Grippers are bolted to a robot's last axis through this part, which must offer the standard interface ISO 9409-1-200-6-M12: six M12 threads on a 200 mm circle, a 125 H7 pilot and a 12 H7 pin hole. Behind it, 25 mm from the tool's face, is the reducer's turning output, 176 mm across, with a 50 mm nose 5 mm long, 12 M10 threads on a 150 mm circle and a 12 mm dowel hole on the same circle, midway between two of them. At the axis's zero an 8 mm gauge pin goes through this part into the wrist's body behind, 97 mm from the axis and opposite the dowel hole. It carries 350 kg centred 300 mm beyond its face and a peak torque of 2.5 kN m, and tools are changed often among coolant; 60 a year.

Two bolt circles and two pilots must share one axis, so this is a turned disc, 250 mm across and 25 thick, with both pilots cut in one chucking.

The 12 reducer screws go in from the tool's side, where their heads mustn't touch a gripper. They sit in counterbores 11 mm deep, 1 mm below the face, with 14 mm of metal under them. At about 50 kN each, friction holds 12 × 50 × 0.15 × 0.075 m = 6.7 kN m, against 2.5. The load's tilt at the reducer's face, 350 × 9.81 × 0.325 m = 1.12 kN m, adds only some 2.5 kN to a screw.

The M12 threads run through the full 25 mm, two diameters. In 42CrMo4 they stand up to many tool changes, and nickel plating keeps coolant from rusting the fits. A dowel hole in the back fixes the angle to the reducer, and a reamed 8 mm hole takes a pin that marks the axis's zero.

The part in CadQuery (millimetres):

```python
"""Tool flange."""

import cadquery as cq

LEAD_IN = 1  # chamfer at the mouth of each seat
CLEAR = {3: 3.4, 4: 4.5, 5: 5.5, 6: 6.6, 8: 9, 10: 11, 12: 13.5, 16: 17.5, 20: 22}
SINK = {6: 11, 8: 15, 10: 18, 12: 20, 16: 26, 20: 33}
MASTER = 8  # each axis has a pair of reamed holes that take this gauge pin at its zero
ARM_DOWEL = (12, 24)

PIN_6 = (75, 0)
NOSE_6 = 50
TOOL_T = 25
MASTER_6 = (-97, 0)

bottom = cq.Workplane(cq.Plane(origin=(0, 0, 0), xDir=(1, 0, 0), normal=(0, 0, -1)))
top = cq.Workplane("XY", origin=(0, 0, TOOL_T))

blank = (
    cq.Workplane("XY")
    .circle(250 / 2)
    .circle(NOSE_6 / 2)
    .extrude(TOOL_T)
    .cut(cq.Workplane("XY").circle(125 / 2).extrude(8))
)

# each outside corner is chamfered, the inside corner of the recess stays sharp
blank = (
    blank.edges("%CIRCLE")
    .filter(lambda e: not (abs(e.radius() - 125 / 2) < 0.01 and abs(e.Center().z - 8) < 0.01))
    .chamfer(LEAD_IN)
)

result = (
    blank.copyWorkplane(bottom)
    .polarArray(75, 15, 360, 12)
    .cboreHole(CLEAR[10], SINK[10], 11)
    .copyWorkplane(bottom)
    .polarArray(100, 30, 360, 6)
    .hole(12)
    .copyWorkplane(bottom)
    .pushPoints([(100, 0)])
    .hole(12, 14)
    # each side of a joint takes half of the dowel
    .copyWorkplane(top)
    .pushPoints([PIN_6])
    .hole(ARM_DOWEL[0], ARM_DOWEL[1] / 2 + 2)
    .copyWorkplane(top)
    .pushPoints([MASTER_6])
    .hole(MASTER)
)
```
